This part closes the gear case, holds the input bearing and carries the motor. Datum: its face on the toothed ring.

The ring has a 70 mm spigot 3 mm long with a 70 x 1 O-ring, and a 3 mm dowel 3 mm proud at 270° on a 78 mm circle. Eight M4 x 20 screws on that circle, from 22.5°, need 12 mm beyond this part.

Bearing: 15 x 28 x 7, sealed, front face 8 mm behind the datum, held both ways.

Motor: face 36.5 mm behind, pilot 30 h7 x 2.5, two M4 screws on 46 mm at 45° and 225°, reaching 7 mm in.

A 25 mm clamp turns inside; its screw heads swing to 27 mm. Its two screws face opposite ways and are tightened in turn, half a turn apart, from the −x side, 26.2 mm behind the datum and 7.5 mm below the axis. Machine bolts pass outside 92 mm diameter. Weight counts; splashes outside. 3,000 a year.

Nearly every surface is a fit, a joint or a bore on one axis, so a casting would still need the whole lathe job. The adapter is turned from 6061-T6, light and good to tap.

The screws' length sets the disc at 8 mm. At 89 mm across it stays inside the machine bolts. Its front recess takes the ring's spigot and the O-ring.

Behind it a 55 mm boss reaches to the motor. That leaves 2.5 mm outside the M4 threads, which are 9 mm deep. The bore steps from 30 mm, for the motor's pilot and the clamp, to 27.99 mm for the bearing, then to 25 mm. The last step is a 1.5 mm shoulder, and a groove for a retaining ring holds the bearing from the other side.

An 8 mm hole in the boss leads straight to one clamp screw, and half a turn of the clamp brings the other to it. Its 11 mm counterbore gives a rubber plug a flat seat against splashes.

The part in build123d (millimetres):

```python
"""Adapter."""

import math
from build123d import *

PITCH = {2: 0.4, 2.5: 0.45, 3: 0.5, 4: 0.7, 6: 1.0}  # ISO 261 coarse threads
CLEARANCE = {2: 2.4, 2.5: 2.9, 3: 3.4, 4: 4.5, 6: 6.6}
LEAD_IN = 0.3
EDGE = 0.5
ROOT_R = 0.5
SLIP = 0.03  # play of a pilot, on diameter
N7 = -0.01
REAM_STOCK = 0.2
REAM_RUNOUT = 0.8
BARREL_END = 25
SPIGOT_D, SPIGOT_L = 70, 3.5  # pilots between the housing members
GLAND_D = 71.6
GLAND_L = 1.4
CASE_CIRCLE = 78
CASE_SCREW = 4
CASE_ANGLES = [22.5 + 45 * k for k in range(8)]
DOWEL_D, DOWEL_ANGLE, DOWEL_DEPTH = 3, 270, 4.2
RING_FLANGE_T = 5
DISC_D, DISC_T, BOSS_D, MOTOR_AT = 89, 8, 55, 66.5
WEB_BORE, INPUT_BEARING, INPUT_AT, INPUT_SEAT_L = 25, (15, 28, 7), 38, 10.5  # ball bearing 6902, sealed on both sides
BORE_RING = (29.4, 1.2, 1.3)  # groove, thickness and groove width to DIN 472
ACCESS_D, ACCESS_SEAT_D, ACCESS_SEAT_X = 8, 11, 23.5  # key hole for the clamp
COUPLING_AT = 30.2
COUPLING_L = 31
COLLAR_L = 10
CLAMP_OFFSET = 7.5
MOTOR_PILOT_D = 30
MOTOR_CIRCLE = 46
MOTOR_ANGLES = (45, 225)
MOTOR_SCREW = 4
MOTOR_THREAD = 9
RING_AT = BARREL_END
ADAPTER_AT = RING_AT + RING_FLANGE_T
CLAMP_AT = COUPLING_AT + COUPLING_L - COLLAR_L / 2
STANDING = (Align.CENTER, Align.CENTER, Align.MIN)


def polar(radius, angle):
    return radius * math.cos(math.radians(angle)), radius * math.sin(math.radians(angle))


def spots(circle, angles):
    return [polar(circle / 2, angle) for angle in angles]


def on_circle(circle, angles, z, facing=1):
    """Places on a bolt circle, on a face that looks to the rear (1) or to the front (-1)."""
    return [Pos(x, y, z) * Rot(90 - 90 * facing, 0, 0) for x, y in spots(circle, angles)]


def chamfered(corners):
    """(diameter, z) points of a turned outline; a third number chamfers that corner."""
    points = []
    for k, (d, z, *size) in enumerate(corners):
        if not size:
            points.append((d, z))
            continue
        for other in (corners[k - 1], corners[(k + 1) % len(corners)]):
            share = size[0] / math.hypot((other[0] - d) / 2, other[1] - z)
            points.append((d + (other[0] - d) * share, z + (other[1] - z) * share))
    return points


def half_section(corners):
    """The sketch that is revolved about z."""
    with BuildSketch(Plane.XZ) as sketch:
        with BuildLine():
            Polyline([(d / 2, z) for d, z in chamfered(corners)], close=True)
        make_face()
    return sketch.sketch


def round_corner(part, d, z, radius):
    fillet([e for e in part.edges().filter_by(GeomType.CIRCLE) if abs(e.radius - d / 2) < 1e-3 and abs(e.arc_center.Z - z) < 1e-3], radius)


def tap_drill(size):
    return round(size - PITCH[size], 2)


def tap_drill_depth(size, depth):
    return depth + 2.5 * PITCH[size]


def tapped_holes(places, size, depth):
    with Locations(*places):
        Hole(size / 2, depth)
        Hole(tap_drill(size) / 2, tap_drill_depth(size, depth))


def reamed_holes(places, d, depth):
    with Locations(*places):
        CounterSinkHole(d / 2, d / 2 + LEAD_IN, depth, 90)
        Hole((d - REAM_STOCK) / 2, depth + REAM_RUNOUT)


def through_holes(circle, angles, d, start, end):
    with BuildSketch(Plane.XY.offset(start)) as sketch:
        with Locations(*spots(circle, angles)):
            Circle(d / 2)
    extrude(sketch.sketch, end - start, mode=Mode.SUBTRACT)


ADAPTER_L, ADAPTER_SEAT = MOTOR_AT - ADAPTER_AT, INPUT_AT - ADAPTER_AT
ADAPTER_OUTSIDE = [(DISC_D, 0, EDGE), (DISC_D, DISC_T, EDGE), (BOSS_D, DISC_T), (BOSS_D, ADAPTER_L, EDGE)]
ADAPTER_RECESS = [(GLAND_D, 0, LEAD_IN), (GLAND_D, GLAND_L), (SPIGOT_D, GLAND_L, 0.2), (SPIGOT_D, SPIGOT_L), (WEB_BORE, SPIGOT_L, LEAD_IN)]
ADAPTER_BORE = [(MOTOR_PILOT_D, ADAPTER_L, EDGE), (MOTOR_PILOT_D, ADAPTER_SEAT + INPUT_SEAT_L), (INPUT_BEARING[1] + N7, ADAPTER_SEAT + INPUT_SEAT_L, EDGE),
                (INPUT_BEARING[1] + N7, ADAPTER_SEAT), (WEB_BORE, ADAPTER_SEAT, LEAD_IN)]

with BuildPart() as adapter:
    revolve(half_section(ADAPTER_OUTSIDE + ADAPTER_BORE + ADAPTER_RECESS[::-1]), Axis.Z)
    round_corner(adapter, BOSS_D, DISC_T, ROOT_R)
    with Locations((0, 0, ADAPTER_SEAT + INPUT_BEARING[2] + BORE_RING[2] / 2)):
        Cylinder(BORE_RING[0] / 2, BORE_RING[2], mode=Mode.SUBTRACT)
    through_holes(CASE_CIRCLE, CASE_ANGLES, CLEARANCE[CASE_SCREW], 0, DISC_T)
    reamed_holes(on_circle(CASE_CIRCLE, [DOWEL_ANGLE], 0, -1), DOWEL_D + SLIP, DOWEL_DEPTH)
    tapped_holes(on_circle(MOTOR_CIRCLE, MOTOR_ANGLES, ADAPTER_L), MOTOR_SCREW, MOTOR_THREAD)
    with Locations(Pos(-ACCESS_SEAT_X, -CLAMP_OFFSET, CLAMP_AT - ADAPTER_AT) * Rot(0, -90, 0)):
        Hole(ACCESS_D / 2, ACCESS_SEAT_X - CLAMP_OFFSET)
        Cylinder(ACCESS_SEAT_D / 2, BOSS_D / 2, align=STANDING, mode=Mode.SUBTRACT)

result = adapter.part
```
